Each of the two pusher motors on a model floatplane sits on top of a foam pylon, and this piece joins them. Sizes in mm from the motor's axis, y aft from the pylon's seam.

- Motor: can 7 × 20, from y 9.5 to 29.5; leads at its front end, ending in a plug 4.9 × 5.6 × 1.95 that must pass down the duct; 1 mm shaft at the rear.
- Propeller: hub 4 across, starting at y 30.6; blades from about y 34.
- Pylon ridge to sit on: 9.7 wide at y 0, 8.6 at y 19, with a round end at y 20.6; top 4.95 below the axis, falling to 5.2; flanks free down to 9 below at y 0, rising 0.106 per mm aft.
- Groove in the ridge's top, 4.4 wide and 0.8 deep, from y 11 aft.
- Lead duct in the ridge: 4 wide, 6.5 long, centred at y 4.
- Thrust 0.25 N forward, stall torque 3.6 mN·m, 1.9 W of motor heat to carry off.
- The motor must be replaceable. Spray; light weight.
- 100,000 a year.

Foam can't grip a hot, spinning motor accurately, so I use a thin ABS moulding, drawn along the motor's axis. It is a half-round sleeve 23.5 mm long with 1.1 mm walls, and its two skirts straddle the ridge for gluing.

Three ribs and two rails hold the can with a 0.1 mm squeeze. They touch it only in narrow strips, so air flows between them: in at a 10 mm window on top, along the can and out toward the propeller. The side ribs begin in lugs that stop the can's front end, because a pusher's thrust drives it forward. The space ahead of them is for the leads, which drop through a notch in the floor into the duct. Their plug goes first, turned on edge: 1.95 wide, it clears the lugs, 5.2 apart, and the notch, 3.6 wide at its narrowest, and its 4.9 lies along the duct's 6.5.

A sprung hook in the floor catches behind the can with 0.2 mm of play. Over its 17.7 mm length, bending 0.65 mm strains it by 1.5 × 1.4 × 0.65 / 17.7² = 0.4%, harmless for ABS, so the motor can be changed. The groove in the ridge gives the hook room to bend.

The part in CadQuery (millimetres):

```python
"""Motor holder."""

import cadquery as cq

CAN_D = 7
CAN_L = 20
CAN_STOP = 9.5  # room for the leads and the cooling air ahead of the can
HOLDER_L, HOLDER_WALL = 23.5, 1.1
HOLDER_R = (6.2, 5.5)  # at the seam, at the tail
SKIRT = (9, 6.5)  # depth below the thrust line
SKIRT_WALL = 1.3
SADDLE = (4.95, 5.2)  # the sleeve lies on the pylon this far below the thrust line
HOLDER_FLOOR = (3.95, 3.7)
CAN_PRESS = 0.1  # three ribs and two rails grip the can, where the sleeve is split and springs
RIB = (1.1, 1.4)  # thickness at the front and at the tail
RAIL = (2.8, 1.9)  # middle from the axis, top below it
LUG = (2.6, 1.5)  # the side ribs begin with lugs that stop the can: distance from the axis, length
HOOK = (12, 1.3, 0.65)  # a sprung hook under the can keeps it in: root, half width, barb
HOOK_SLIT, HOOK_PLAY, HOOK_NOSE = 0.9, 0.2, 1.4
WINDOW = (3.3, 2.9, 10)  # width at the seam, width at the round end, length
DUCT = (4, 6.5, 4)  # down the pylon, wide enough for the motor's plug: width, length, middle behind the seam


def both(shape):
    return shape.mirror("YZ", union=True)


def loft(sections):
    return cq.Workplane(obj=cq.Solid.makeLoft(sections, True))


def sleeve(radii=HOLDER_R, depths=SKIRT):
    """A half round on two straight sides, from the holder's seam to its tail."""
    sections = []
    for y, r, deep in zip((0, HOLDER_L), radii, depths):
        section = (
            cq.Workplane("XZ", origin=(0, y, 0))
            .moveTo(r, 0)
            .threePointArc((0, r), (-r, 0))
            .lineTo(-r, -deep)
            .lineTo(r, -deep)
            .close()
        )
        sections.append(section.val())
    return loft(sections)


def tongue(play=0.0):
    """The ridge of the pylon that the holder straddles."""
    sections = []
    for y in (-1, HOLDER_L + 1):
        r, deep, top = (a + (b - a) * y / HOLDER_L for a, b in (HOLDER_R, SKIRT, SADDLE))
        half = r - SKIRT_WALL - play
        points = [(-half, y, -deep - 3), (half, y, -deep - 3), (half, y, -top), (-half, y, -top)]
        sections.append(cq.Wire.makePolygon(points, close=True))
    return loft(sections)


def bar(*sections):
    """A tapered bar along the holder. Each section is y, half width, bottom, top."""
    return loft([
        cq.Wire.makePolygon([(-half, y, z0), (half, y, z0), (half, y, z1), (-half, y, z1)], close=True)
        for y, half, z0, z1 in sections
    ])


def rib(start, z0, z1):
    return bar((start, RIB[0] / 2, z0, z1), (HOLDER_L, RIB[1] / 2, z0, z1))


def can_seat():
    """The bore through the ribs with its lead-in, and the notch that frees the hook."""
    r, (root, wide, _) = (CAN_D - CAN_PRESS) / 2, HOOK
    return (
        cq.Workplane("XY")
        .polyline([(0, CAN_STOP), (r, CAN_STOP), (r, HOLDER_L - 0.6), (r + 0.2, HOLDER_L), (0, HOLDER_L)])
        .close()
        .revolve(360, (0, 0, 0), (0, 1, 0))
        .union(bar(
            (root, wide + HOOK_SLIT, -SADDLE[1] - 0.2, -2.4),
            (HOLDER_L, wide + HOOK_SLIT + 0.1, -SADDLE[1] - 0.2, -2.2),
        ))
    )


def hook():
    root, half, barb = HOOK
    catch, top = CAN_STOP + CAN_L + HOOK_PLAY, -CAN_D / 2
    low, tip = -SADDLE[0] - (SADDLE[1] - SADDLE[0]) * root / HOLDER_L, catch + HOOK_NOSE
    return (
        cq.Workplane("YZ")
        .polyline([
            (root, low),
            (HOLDER_L, -SADDLE[1]),
            (tip, 0.4 - SADDLE[1]),
            (tip, top - 0.2),
            (catch + 0.4, top + barb),
            (catch, top + barb),
            (catch, top - 0.04),
            (root, top - 0.18),
        ])
        .close()
        .extrude(half, both=True)
        .intersect(bar((root, half, -CAN_D, 0), (tip, half - 0.2, -CAN_D, 0)))
    )


in_wall = HOLDER_R[1] - 0.3
holder = sleeve().cut(sleeve([r - HOLDER_WALL for r in HOLDER_R], HOLDER_FLOOR))
# a rib at each side, one behind the window, and two rails on the floor
holder = (
    holder
    .union(both(rib(CAN_STOP - LUG[1], LUG[0], in_wall).rotate((0, 0, 0), (0, 1, 0), 90)))
    .union(rib(WINDOW[2] + 4, LUG[0], in_wall))
    .union(both(rib(HOOK[0] + 1, -SADDLE[0] + 0.5, -RAIL[1]).translate((RAIL[0], 0, 0))))
)
# notch for the leads
holder = holder.cut(
    bar((0, DUCT[0] / 2, -SKIRT[1], 0), (DUCT[2] + DUCT[1] / 2, DUCT[0] / 2 - 0.2, -SKIRT[1], 0))
)
holder = holder.cut(tongue()).cut(can_seat()).union(hook())

wide, narrow, length = WINDOW
window = (
    cq.Workplane("XY")
    .moveTo(-wide / 2, 0)
    .lineTo(wide / 2, 0)
    .lineTo(narrow / 2, length - narrow / 2)
    .threePointArc((0, length), (-narrow / 2, length - narrow / 2))
    .close()
    .extrude(10)
)

result = holder.cut(window)
```
